One part joins everything in a robot's nodding head, which weighs 1.8 kg and is driven with up to 3 N m; positions here are up and sideways from the nodding axis, in a plane 76 mm in front of it. The face frame's bosses for 2.9 mm screws stand at −68 and 104, ±62, the display's M3 threads at −42 and 80, ±78, both in front; behind come two carrier feet with M4 screws at ±15, ±66, M4 spacers for the rear shell at −25 and 100, ±90, and M3 spacers for a computer at 35 and 97, ±45. A microphone strip, 14 by 86 mm, faces upward at 124, centred 14 mm behind that plane, leads run from computer to display and camera in front, and 1,000 are needed a year.

All these neighbours meet one plane except the microphones, so the part is a flat plate with one shelf. I use 3 mm 5052 aluminium, laser-cut and bent once, with a 3 mm inside radius.

The plate is 196 mm wide and 188 mm high, which puts 8 mm of sheet beyond the centres of the outermost holes. The shelf at its top is 90 mm wide, turns back, and offers its upper face at 124 for the strip.

Carrier feet and shell spacers carry the load, so their eight places are 5.4 mm holes for pressed-in M4 nuts. The light computer needs only M3 threads cut in the sheet. Frame and display are screwed on from behind through 3.4 mm holes.

Two windows of 62 by 70 mm let the leads through to display and camera. They also take about 70 g out of a mass that has to be started and stopped.

CAD program (build123d, mm):

```python
"""Head plate. The origin is on the nodding axis; x is up, y sideways and z to the back, so the plate's front lies at z = -76."""

from build123d import *

BACK = (1, 0, 0)  # the robot's names: in this plate's axes BACK points up, and LEFT to the right
LEFT = (0, -1, 0)
SIDES = (1, -1)
CLEAR = {2.2: 2.5, 2.9: 3.4, 3: 3.4, 3.5: 4, 4: 4.5, 5: 5.5, 6: 6.6, 10: 11}  # clearance holes by screw
SCREEN_V = 19
DISPLAY_SCREWS = [(v, y) for v in (-61, 61) for y in (-78, 78)]
PLATE_U, PLATE_SCREWS = -76, [(v, y) for v in (-68, 104) for y in (-62, 62)]
HEAD_POSTS = [(v, y) for v in (-25, 100) for y in (-90, 90)]
MIC_U = -62
MIC_V = 124
MIC_Y = (-36, -12, 12, 36)
SHEET = 3
PICO_V = 66
PICO_HOLES = [(v, y) for v in (-31, 31) for y in (-45, 45)]
CARRIER_SCREWS = [(v, y) for v in (-15, 15) for y in (-66, 66)]
ACROSS = Plane((0, 0, 0), BACK, LEFT)  # side view: its x runs up the plate, its y to the back


def folded(points, t, r):
    """The section of sheet that is bent square at the corners of its middle line."""
    ways = [(Vector(b) - Vector(a)).normalized() for a, b in zip(points, points[1:])]
    normals = [Vector(-w.Y, w.X) for w in ways]
    shifts = [normals[0], *(a + b for a, b in zip(normals, normals[1:])), normals[-1]]
    sides = [[Vector(p) + s * side * t / 2 for p, s in zip(points, shifts)] for side in SIDES]
    face = Face(Wire.make_polygon([*sides[1], *sides[0][::-1]]))
    for k in range(1, len(points) - 1):
        inner = 0 if ways[k - 1].cross(ways[k]).Z > 0 else 1
        for corner, radius in ((sides[inner][k], r), (sides[1 - inner][k], r + t)):
            face = face.fillet_2d(radius, [face.vertices().sort_by_distance(corner)[0]])
    return face


def holes(points, d):
    """Round holes in the sketch at hand."""
    with Locations(*points):
        Circle(d / 2, mode=Mode.SUBTRACT)


CLINCH_HOLE = {4: 5.4, 5: 6.4}
PICO_POSTS = [(PICO_V + v, y) for v, y in PICO_HOLES]

chin, brow, half = PLATE_SCREWS[0][0] - 8, PLATE_SCREWS[-1][0] + 8, HEAD_POSTS[-1][1] + 8
with BuildPart() as plate:
    with BuildSketch(ACROSS):
        add(folded([(brow - 1, PLATE_U + SHEET / 2), (MIC_V - SHEET / 2, PLATE_U + SHEET / 2), (MIC_V - SHEET / 2, MIC_U + 10)], SHEET, SHEET))
    extrude(amount=MIC_Y[-1] + 9, both=True)  # shelf for the microphones
    with BuildSketch(Plane.XY.offset(PLATE_U)):
        with Locations(((chin + brow) / 2, 0)):
            RectangleRounded(brow - chin, 2 * half, 10)
        with Locations((-17, 0), (PICO_V, 0)):
            RectangleRounded(62, 70, 8, mode=Mode.SUBTRACT)
        holes(PLATE_SCREWS, CLEAR[2.9])
        holes(HEAD_POSTS + CARRIER_SCREWS, CLINCH_HOLE[4])
        holes([(SCREEN_V + v, y) for v, y in DISPLAY_SCREWS], CLEAR[3])
        holes(PICO_POSTS, 3)
    extrude(amount=SHEET)

result = plate.part
```
